An underwater tool changer hangs from a handle between two side cheeks. This is its core, to which everything else is screwed.

The origin is on the changer's own axis, straight below the handle; x runs aft. A round nose unit bolts on at x = −60 and a barrel at x = 70. Each has a 70 mm bore and four M8 screws on a 110 mm circle, at 45° to upright. The cheeks' inner faces are 75 mm to each side, with M10 screws at x = 5, 30 mm above and below the axis. A foot plate lies 75 mm below, with M8 screws at x = −25 and 35 on the middle line. An 18 mm umbilical must pass from end to end. The arm carries up to 122 kg and can twist with 200 N m at its peak. Twenty a year, used in sea water.

Five neighbours meet on flat faces at right angles, so the simplest core is a solid block, 150 × 150 × 130 mm, milled from 6061-T6 billet and painted. Milling holds the faces square to each other, which a welded box of this size would not.

The loads are small for it. The 122 kg hangs on four M10 screws at 0.3 kN each. The twist of 200 N m, taken across the 150 mm between the cheeks, adds 0.67 kN to each.

A 70 mm bore runs right through and continues those of the nose and barrel, so the umbilical has no step to chafe on. All threads are blind, so none breaks into the bore. They are 20 mm deep at the ends and sides and 18 mm below, at least twice the screw's diameter, as suits aluminium. The end screws stop short of the side screws at x = 5. The long edges have 14 mm radii.

The model, in CadQuery:

```python
"""Tool block."""

import math
import cadquery as cq

PITCH = {3: 0.5, 4: 0.7, 5: 0.8, 6: 1, 8: 1.25, 10: 1.5, 12: 1.75, 16: 2, 20: 2.5}
TOOL_BLOCK = 150
TOOL_BLOCK_X = (-60, 70)
TOOL_SCREW_R = 55
TOOL_BORE = 70
CHEEK_SCREWS = [(5, s * 30) for s in (1, -1)]
SKID_SCREW_X = (-25, 35)


def ring_of(radius, count, start=0):
    angles = [math.radians(start + k * 360 / count) for k in range(count)]
    return [(radius * math.cos(a), radius * math.sin(a)) for a in angles]


def blind_threads(body, plane, points, d, depth):
    """Tapped to depth; the tap drill goes three pitches further."""
    face = cq.Workplane(plane)
    body = body.copyWorkplane(face).pushPoints(points).hole(d, depth)
    drill = round(d - PITCH[d], 1)
    return body.copyWorkplane(face).pushPoints(points).hole(drill, depth + 3 * PITCH[d])


half, (x0, x1) = TOOL_BLOCK / 2, TOOL_BLOCK_X
block = (
    cq.Workplane("XY")
    .box(x1 - x0, TOOL_BLOCK, TOOL_BLOCK, centered=(False, True, True))
    .translate((x0, 0, 0))
    .edges("|X")
    .fillet(14)
    .faces(">X")
    .workplane(origin=(0, 0, 0))
    .hole(TOOL_BORE)
)
for x, s in ((x0, -1), (x1, 1)):
    end = cq.Plane(origin=(x, 0, 0), xDir=(0, 1, 0), normal=(s, 0, 0))
    block = blind_threads(block, end, ring_of(TOOL_SCREW_R, 4, 45), 8, 20)
for s in (-1, 1):
    side = cq.Plane(origin=(0, s * half, 0), xDir=(1, 0, 0), normal=(0, s, 0))
    block = blind_threads(block, side, CHEEK_SCREWS, 10, 20)
bottom = cq.Plane(origin=(0, 0, -half), xDir=(1, 0, 0), normal=(0, 0, -1))
block = blind_threads(block, bottom, [(x, 0) for x in SKID_SCREW_X], 8, 18)

result = block
```
